Eight contacts of a 400 V motor connector need an insulating carrier inside a metal shell. Distances start at the shell's shoulder, positive toward the plug; the shell's keyway is at 90°.

- Shell: 20 mm bore from its front end at 16.8 mm down to a step at 4 mm, then 17.5 mm to its end at −5.5 mm. Keyway 2 mm wide, to 9.35 mm radius. Behind the shell, a 20 mm bore runs to −7.5 mm.
- Phase contacts: 2.4 mm shanks at 5.8 mm radius, 25°, 90° and 155°. Their 3 mm collars seat at −0.2 mm; tails end at −3.7 mm.
- Earth contact: the same, central, 1.2 mm further forward. A spring 2.4 mm wide and 0.5 mm thick is caught between its collar and the carrier, and runs to the shell at 270°.
- Auxiliary contacts: 1.5 mm shanks at 6.5 mm radius, −25°, −58°, −122° and −155°, seated at 1.5 mm.
- Plug: enters to 5.5 mm, with keyways at 55° and 125°.
- Surface path between phase tails: 8 mm or more.
- All goes in from the plug side, without tools; 10,000 a year.

The carrier needs insulation, fine detail and a snap fit in one piece. Glass-filled PBT of flame class V0, injection-moulded, gives all three.

A cup lines the shell and rests on its step. The contacts press into its floor from behind, in holes 0.05 mm under their shanks. Two ribs in the cup code the plug, and walls 2.5 mm high stand round the thick pins.

Each phase tail lies in its own chamber, which runs 3.6 mm past the solder cup. From one tail to the next, the surface path is 3.6 + 2.9 + 3.6 = 10 mm. The earth hole has a 1.2 mm boss in front, so the same contact fits further forward.

A thin skirt passes through the shell, with a slit for the earthing spring. Two tongues cut from it hook behind the shell's end. Each bends 0.4 mm over 7.2 mm, a strain of about 1.5 × 0.9 × 0.4 / 7.2² = 1%, which the plastic stands for a few fittings. They sit below the chambers, which would stiffen them. An outside key stops rotation.

The model, in CadQuery:

```python
"""Power insert."""

from math import cos, radians, sin
import cadquery as cq

THREAD_D = 23
SHELL_L = 16.8
SHELL_BORE = 20
SHELL_BACK = -5.5
SHELL_THROAT = 17.5
SHELL_STEP = 4
KEY_W, KEY_R = 2, 9.35  # keyway that keeps the insert from turning
SKIRT_END, SKIRT_BORE, LATCH_Y, LATCH_SLIT, BARB = -7.3, 15.2, (-4, -1), 1.2, 0.4  # the insert's skirt and its two latches
INSERT_BACK = 1.5
INSERT_FLOOR = 5.5
THICK_PIN, THIN_PIN = (2, 3, 2.4, 1.2), (1, 2, 1.5, 0.7)  # pin, collar, shank, solder cup
PIN_R, PHASE_R, EARTH_LEAD = 6.5, 5.8, 1.2  # the earth contact stands forward, and meets first
CHAMBER_D, CHAMBER_WALL = 3.2, 0.9  # each phase's solder cup lies deep in a chamber of its own
BOND_T = 0.5
BOND_W = 2.4
PHASE_SEAT = INSERT_BACK - BOND_T - EARTH_LEAD


def polar(r, angle):
    return r * cos(radians(angle)), r * sin(radians(angle))


PHASE_PINS = {name: polar(PHASE_R, a) for name, a in (("U", 25), ("V", 90), ("W", 155))}
POWER_PINS = PHASE_PINS | {"PE": (0, 0)}
AUX_PINS = {name: polar(PIN_R, a) for name, a in (("5", -25), ("6", -58), ("7", -122), ("8", -155))}


def spun(outline):
    """An outline of (radius, z) turned about z."""
    return cq.Workplane("XZ").polyline(outline).close().revolve(360, (0, 0, 0), (0, 1, 0))


def filled(outline):
    """The same, closed along the axis."""
    return spun([(0, outline[0][1]), *outline, (0, outline[-1][1])])


def skirt():
    """It keeps the contacts' tails from the shell; two tongues in it catch behind the shell's end."""
    r, catch, (low, high) = SHELL_THROAT / 2, SHELL_BACK - 0.2, LATCH_Y
    barbs = spun([(r - 0.5, catch), (r + BARB, catch), (r + BARB, catch - 0.2), (r - 0.5, SKIRT_END)]).intersect(
        cq.Workplane().box(THREAD_D, high - low, 2 * SHELL_L).translate((0, (low + high) / 2, 0))
    )
    slits = (
        cq.Workplane(origin=(0, 0, SKIRT_END))
        .pushPoints([(0, low - LATCH_SLIT / 2), (0, high + LATCH_SLIT / 2)])
        .rect(THREAD_D, LATCH_SLIT)
        .extrude(INSERT_BACK - SKIRT_END, taper=1)
    )
    return (
        filled([(r - 0.3, SHELL_STEP), (r - 0.42, SKIRT_END)])
        .union(barbs)
        .cut(filled([(SKIRT_BORE / 2 - 0.1, INSERT_BACK), (SKIRT_BORE / 2, SKIRT_END)]))
        .cut(slits)
    )


def pin_holes(places, pin, z=PHASE_SEAT):
    return (
        cq.Workplane(origin=(0, 0, z))
        .pushPoints(list(places))
        .circle((pin[2] - 0.05) / 2)
        .extrude(INSERT_FLOOR + EARTH_LEAD - z)
    )


spare = polar(PIN_R, -90)
mouth = (
    cq.Sketch()
    .circle(9)
    .push([(0, -2.5 - 10)])
    .rect(20, 20, mode="s")
    .reset()
    .circle(6.5)
    .push([(x * 0.95, y * 0.95) for x, y in (*AUX_PINS.values(), spare)])
    .circle(2.7)
    .reset()
    .clean()
)
rim = mouth.faces().val().outerWire()
cavity = cq.Solid.makeLoft(
    [rim.moved(cq.Location((0, 0, SHELL_L))), rim.scale(0.98).moved(cq.Location((0, 0, INSERT_FLOOR)))]
)

keys = (
    cq.Workplane(origin=(0, 0, INSERT_FLOOR))
    .polarArray(8.4, 55, 70, 2)
    .rect(2.2, 2)
    .extrude(SHELL_L - 0.2 - INSERT_FLOOR, taper=0.7)
)

# creepage walls round the thick contacts
wall_sketch = (
    cq.Sketch()
    .push(list(POWER_PINS.values()))
    .circle(3.4)
    .circle(2.45, mode="s")
    .reset()
    .circle(7, mode="i")
    .clean()
)
walls = cq.Workplane(origin=(0, 0, INSERT_FLOOR)).placeSketch(wall_sketch).extrude(2.5)
earth_seat = cq.Workplane(origin=(0, 0, INSERT_FLOOR)).circle(2.5).extrude(EARTH_LEAD)

# round the chambers of the phases
inner = PHASE_R - CHAMBER_D / 2 - CHAMBER_WALL
outer = PHASE_R + CHAMBER_D / 2 + CHAMBER_WALL
block = (
    cq.Workplane(origin=(0, 0, INSERT_BACK))
    .moveTo(*polar(outer, 25))
    .threePointArc(polar(outer, 90), polar(outer, 155))
    .tangentArcPoint(polar(inner, 155), relative=False)
    .threePointArc(polar(inner, 90), polar(inner, 25))
    .tangentArcPoint(polar(outer, 25), relative=False)
    .close()
    .extrude(SKIRT_END - INSERT_BACK, taper=0.6)
)
chamber = filled([(CHAMBER_D / 2 - 0.05, PHASE_SEAT), (CHAMBER_D / 2 + 0.05, SKIRT_END)])
spring_slit = (
    cq.Workplane(origin=(0, -SKIRT_BORE / 2, SKIRT_END))
    .rect(BOND_W + 0.8, 3)
    .extrude(INSERT_BACK - SKIRT_END, taper=1)
)
key = (
    cq.Workplane(origin=(0, 0, INSERT_BACK))
    .rect(KEY_W - 0.2, KEY_R - 0.1, centered=(True, False))
    .extrude(SHELL_STEP - INSERT_BACK)
)

# A cup that lines the shell; the contacts go through its floor from behind.
result = (
    filled([(SHELL_BORE / 2 - 0.08, SHELL_STEP), (SHELL_BORE / 2 - 0.2, SHELL_L - 0.2)])
    .cut(cq.Workplane(obj=cavity))
    .union(walls)
    .union(earth_seat)
    .union(keys)
    .union(block)
    .union(skirt())
    .union(key)
    .cut(pin_holes(POWER_PINS.values(), THICK_PIN))
    .cut(pin_holes(AUX_PINS.values(), THIN_PIN))
    .cut(pin_holes([spare], THIN_PIN, INSERT_FLOOR - 1.2))
    .cut(spring_slit)
)
for x, y in PHASE_PINS.values():
    result = result.cut(chamber.translate((x, y, 0)))
```
